A ball bearing carries the front of a motor shaft inside a die-cast aluminium bracket. This part forms the bearing's seat there. Datum: floor of the bracket's seat, z inward.

- Bracket seat: 68.91 bore, 21 deep, held to JS7. The bracket is much stiffer over the first 7 mm.
- Bearing: 62 outside, z 0 to 17, resting on the bracket's own lip at z 0. It is a slip fit, fixed with retaining compound.
- A 62 × 2 bore retaining ring to DIN 472 holds the bearing from z 17; its groove is 65 across.
- Load: 656 N across, at most 196 N inward on the ring.
- The bracket reaches about 75 °C and must not let the part go.
- Fitted from the open end of the seat.
- 10,000 a year.

Steel keeps the bearing's fit when the aluminium warms, so this is a C45 sleeve turned from tube, 21 long to fill the seat.

Outside it measures 69, a press of 0.09. The seat outgrows it by 0.0008 mm/K, or 0.044 at 75 °C. Even with both parts at the loose end of their 7-grade limits, 0.06 of press when cold, about 0.016 remains.

Pressing closes the bore, so it is ground to 62.05 beforehand and should end as a slip fit; that closure is to be measured on first parts. Over the first 7 mm the stiff floor would close it further than the rest. There the outside is relieved by 0.2 and stands free, and the same nose guides the sleeve in.

The ring groove starts at z 17 and is 2.15 wide for a 2 mm ring. A chamfer at the open end leads the bearing in.

The model, in CadQuery:

```python
"""Front liner."""

import cadquery as cq

LEAD_IN = 0.5
FRONT_BEARING = (25, 62, 17)
FRONT_HUB_END = 21
FRONT_LINER = 69
FRONT_NOSE = 7
NOSE_RELIEF = 0.2
FRONT_ALLOWANCE = 0.05  # on the front liner's bore, which closes to a slip fit when it is pressed in
BORE_RING_GROOVE = 65
BORE_RING = 2


def nose_profile(outside, nose):
    """A liner's outside from its end at z = 0 to where it grips."""
    r = (outside - NOSE_RELIEF) / 2
    return [(r - LEAD_IN, 0), (r, 2 * LEAD_IN), (r, nose - LEAD_IN), (outside / 2, nose)]


def make_liner(outside, bore, length, groove, groove_start, groove_width, nose):
    """A steel sleeve for a bearing; it is pressed in with its end at z = 0 first."""
    liner = (
        cq.Workplane("XZ")
        .polyline([
            (bore / 2, 0), *nose_profile(outside, nose), (outside / 2, length), (bore / 2 + LEAD_IN, length), (bore / 2, length - LEAD_IN),
        ])
        .close()
        .revolve(360, (0, 0), (0, 1))
    )
    ring_groove = cq.Workplane("XY", origin=(0, 0, groove_start)).circle(groove / 2).extrude(groove_width)
    return liner.cut(ring_groove)


FRONT_LINER_SIZES = (FRONT_LINER, FRONT_BEARING[1] + FRONT_ALLOWANCE, FRONT_HUB_END, BORE_RING_GROOVE, FRONT_BEARING[2], BORE_RING + 0.15, FRONT_NOSE)

result = make_liner(*FRONT_LINER_SIZES)
```
